- Clamps one arc electrode in a fibre splicer. Users undo it to change the worn electrode, with one small screwdriver.
- Datum: electrode axis, which lies in the top face of the seat below; y is the distance from the fibre, z up (mm).
- Seat: top face 19.6 wide, y 12.2 to 26.3, with half-round grooves for the lower half of the electrode.
- Electrode: 2 mm rod with a brass collar, 3 mm across, y 17 to 21. The collar sets the tip's distance from the fibre and must be held firmly.
- A spring contact pushes the collar up with 1 N.
- Threads: M2 inserts, 4 deep, in the seat at x ±6.8, y 19; M2 × 6 pan-head screws, heads 4 across.
- Headroom: a lamp carrier at z 5.5.
- Conditions: 4 kV on the electrode, heat from the arc, alcohol wipes.
- Need: 10,000 a year.

The cap touches a live electrode near an arc, so it must insulate and stand heat: PPS with 40 % glass, moulded in two plates.

- **Clamping:** the underside stands 0.2 mm above the seat. The screws therefore press on the collar and not on the seat, whatever the small errors in either part.
- **Grooves:** the collar's groove is 3 mm across, a close fit. The rod's is 2.2 mm, so the cap presses only on the collar.
- **Outline:** 19.6 × 14.1 mm, level with the edge of the seat's top face all round.
- **Height:** the top is at z = 4, 1.5 mm under the lamp carrier. A full-height rib runs over the electrode. Beside it the cap drops to z = 2 for the screw heads, so the 6 mm screws reach the bottom of their inserts.
- **Release:** the sides lean 3°, and the ledges are open outward, so the part leaves the mould without slides.

The part in FreeCAD (millimetres):

```python
"""Electrode cap. Stands clear of the seat, so that its screws clamp the electrode's collar."""

import math

import FreeCAD as App
import Part
from FreeCAD import Vector

PEDESTAL = (10, 12, 26.5)
COLLAR = (17, 21)
CAP_SCREW = (6.8, 19)
CAP_GAP = 0.2

half, inner, outer = PEDESTAL
middle = (inner + outer) / 2

X, Y, Z = Vector(1, 0, 0), Vector(0, 1, 0), Vector(0, 0, 1)

# Drafted block with rounded corners: two crossing prisms and a quarter cone in each corner
height = 4 - CAP_GAP
inset = height * math.tan(math.radians(3))
radius = 1.5
a = half - 0.2
b = (outer - inner) / 2 - 0.2
cx, cy = a - radius, b - radius


def prism(along, across, length, width):
    """Prism of the given half length, whose half width narrows towards the top."""
    start = Vector(0, middle, CAP_GAP) - along * length
    points = [
        start - across * width,
        start + across * width,
        start + across * (width - inset) + Z * height,
        start - across * (width - inset) + Z * height,
    ]
    return Part.Face(Part.makePolygon(points + points[:1])).extrude(along * (2 * length))


corners = []
for i, (sx, sy) in enumerate([(1, 1), (-1, 1), (-1, -1), (1, -1)]):
    centre = Vector(sx * cx, middle + sy * cy, CAP_GAP)
    cone = Part.makeCone(radius, radius - inset, height, centre, Z, 90)
    corners.append(cone.rotated(centre, Z, 90 * i))

cap = prism(X, Y, cx, b).multiFuse([prism(Y, X, cy, a)] + corners).removeSplitter()

steps = [Part.makeBox(11 - 4.4, outer - inner, 2, Vector(x, inner, 2)) for x in (4.4, -11)]
cap = cap.cut(steps[0]).cut(steps[1])

# Round the two long edges left at the top
top_edges = [e for e in cap.Edges if e.BoundBox.ZMin > 3.9 and e.BoundBox.XLength > 1]
cap = cap.makeFillet(0.6, top_edges)

bore = Part.makeCylinder(2.2 / 2, COLLAR[0] - inner + 1, Vector(0, inner - 1, 0), Y)
collar = Part.makeCylinder(3 / 2, COLLAR[1] + 0.1 - COLLAR[0], Vector(0, COLLAR[0], 0), Y)
screws = [Part.makeCylinder(2.4 / 2, 4, Vector(s * CAP_SCREW[0], CAP_SCREW[1], 0)) for s in (1, -1)]

result = cap.cut(bore).cut(collar).cut(screws[0]).cut(screws[1]).removeSplitter()
Part.show(result)
```
